At the tip of a robot arm a flat reducer stands on the wrist's front face, and this part encloses it against splashes and knocks while the tool flange turns in front. From that face, the reducer's fixed case is 63 mm across and 22 mm high, with eight M3 screw heads reaching 25 mm on a 56.5 mm circle; its turning output is 50 mm across and meets the 63 mm tool flange at 30 mm. The face is 70 mm wide and 90 mm high with M4 threads, 9 mm deep, at (±19.5, ±34) mm, and the wrist swings between two cheeks whose inner faces lie 36 mm to each side of its middle. It carries none of the tool's load, adds to the weight at the arm's far end, and is needed 400 times a year.

Weight at the tip costs torque at the joints behind it, and there is no load to carry, so this is a thin aluminium shell. Its form is round, so it is turned from 6061.

The 63 mm bore slips over the reducer's case, which centres it. Outside it is 69 mm, leaving a 3 mm wall. A 3 mm lip closes the front from 26 to 29 mm: 1 mm above the M3 heads and 1 mm short of the tool flange. Its 51 mm hole leaves about 0.5 mm round the turning output, narrow enough to keep most splashes off.

At the foot is an 8 mm thick flange, 89 mm across, with four holes for M4 screws; their heads just clear the shell. Two flats, 70 mm apart, are milled on the flange so that it passes the cheeks with 1 mm on each side. A small slot at the front edge is half of the axis's zero mark.

The part in CadQuery (millimetres):

```python
"""Wrist nose."""

import cadquery as cq

LEAD = 0.5  # lead-in chamfer
CLEARANCE = {2: 2.4, 3: 3.4, 4: 4.5, 5: 5.5, 6: 6.6, 8: 9, 10: 11, 16: 18}


def corners(a, b):
    return [(a, b), (-a, b), (-a, -b), (a, -b)]


WAVE_FLANGE_D, WAVE_OUTPUT_D = 63, 50  # size 17, flat
WRIST_R = 45
WRIST_HALF = 35
NOSE_D, NOSE_PLATE, NOSE_LENGTH, NOSE_LIP, NOSE_POINTS = 69, 8, 29, 3, corners(19.5, 34)
MARK_LENGTH, MARK_DEPTH, MARK_WIDTH = 5, 1.5, 4

plate_r = WRIST_R - 0.5
nose_r = NOSE_D / 2
flange_r = WAVE_FLANGE_D / 2
output_r = (WAVE_OUTPUT_D + 1) / 2
lip_z = NOSE_LENGTH - NOSE_LIP

# Radius and z along the turned faces, with a chamfer on each edge that stands out
outside = [
    (plate_r - LEAD, 0),
    (plate_r, LEAD),
    (plate_r, NOSE_PLATE - LEAD),
    (plate_r - LEAD, NOSE_PLATE),
    (nose_r, NOSE_PLATE),
    (nose_r, NOSE_LENGTH - LEAD),
    (nose_r - LEAD, NOSE_LENGTH),
]
inside = [
    (output_r + LEAD, NOSE_LENGTH),
    (output_r, NOSE_LENGTH - LEAD),
    (output_r, lip_z + LEAD),
    (output_r + LEAD, lip_z),
    (flange_r, lip_z),
    (flange_r, LEAD),
    (flange_r + LEAD, 0),
]

nose = cq.Workplane("XZ").polyline(outside + inside).close().revolve(360, (0, 0, 0), (0, 1, 0))

# flats, to pass between the cheeks
nose = nose.intersect(
    cq.Workplane("XY").box(2 * WRIST_HALF, 2 * WRIST_R, NOSE_LENGTH, centered=(True, True, False))
)

# clearance holes for the M4 screws
nose = (
    nose.copyWorkplane(cq.Workplane("XY", origin=(0, 0, NOSE_PLATE)))
    .pushPoints(NOSE_POINTS)
    .hole(CLEARANCE[4], NOSE_PLATE)
)

# Half of the axis's zero mark: a round-ended slot that runs into the face from its rim.
# The other half is on the tool flange; the two lie in line when the flange stands at zero
nose = nose.cut(
    cq.Workplane("XY", origin=(0, 0, NOSE_LENGTH - MARK_DEPTH))
    .center(0, nose_r + MARK_WIDTH - MARK_LENGTH / 2)
    .slot2D(MARK_LENGTH + 2 * MARK_WIDTH, MARK_WIDTH, 90)
    .extrude(MARK_DEPTH + 1)
)

result = nose
```
